After a breaker has tripped, its trip lever must return under the catch by itself. This part turns it back. Lever and carrier share one axis, the datum; directions are seen from the case wall that covers them.
- The lever's hub is 6 mm across and free all round
- Between the lever's face and the case wall there is 2.1 mm
- Peg on the lever: 2 mm across, 6.1 mm from the axis, 1.4 mm high
- Post on the carrier: 2.1 mm across, 7.8 mm from the axis, 95° clockwise from the peg, 1.9 mm high
- Urge the lever clockwise against the carrier, at 1 N mm or more at rest
- Tripping turns the lever up to 20° the other way; a weak bimetal does this 9.2 mm from the axis, and may lose 0.3 N at most to the spring
- Yearly need: 2,000,000

Little torque and little height are wanted, so I use a torsion spring round the hub, coiled from 0.35 mm spring steel wire. Fitted, its three turns at 0.4 mm pitch stand 1.55 mm high in the 2.1 mm space.

With a mean diameter of 6.8 mm and 35° of preload it gives 206,000 × 0.35⁴/(10.8 × 6.8 × 3) × 35/360 = 1.4 N mm. At 20° more this becomes 2.1 N mm, which costs the bimetal 2.1/9.2 = 0.23 N. Wire of 0.45 mm would be 2.7 times as stiff and take over 0.6 N.

It is wound left-handed, so that the load closes the coil. As the lever trips, the bore shrinks from 6.45 to about 6.3 mm and still clears the hub.

In place, the legs leave on one tangent in opposite directions, one to the post and one to the peg. They are 7.5 and 5.2 mm long and run 1.2 mm past the centres of post and peg, so they stay on as the lever turns.

A spring wound to its fitted shape, with its legs just touching post and peg, has no preload and gives 0 N mm at rest, where 1 is needed. So the program draws it free: 2.9 turns of 7.03 mm mean diameter, with the legs at 145° instead of 180° on the side of post and peg, which then press them back by the 35°.

The part in CadQuery (millimetres):

```python
"""Latch spring, drawn free, as it is wound, not as fitted. Z is the axis of lever and carrier, and +Z points to the case wall."""

import cadquery as cq

wire = 0.35
preload = 35  # degrees by which post and peg press the legs back
fitted_radius, fitted_pitch, fitted_turns = 3.4, 0.4, 3
turns = fitted_turns - preload / 360
radius = fitted_radius * fitted_turns / turns  # the wire keeps its length
pitch = fitted_pitch * fitted_turns / turns  # and the coil its height
before, after = legs = (7.5, 5.2)

height = pitch * turns
first = cq.Workplane("XZ", origin=(radius, 0, 0))
last = cq.Workplane("XZ", origin=(radius, 0, -height))

path = cq.Wire.makeHelix(pitch, height, radius, center=cq.Vector(0, 0, -height), lefthand=True)
coil = last.circle(wire / 2).sweep(path, isFrenet=True)

result = (
    coil
    .union(first.circle(wire / 2).extrude(before).rotate((0, 0, 0), (0, 0, 1), preload))  # to the post
    .union(cq.Workplane("XZ", origin=(radius, 0, -height)).circle(wire / 2).extrude(-after))
)
```
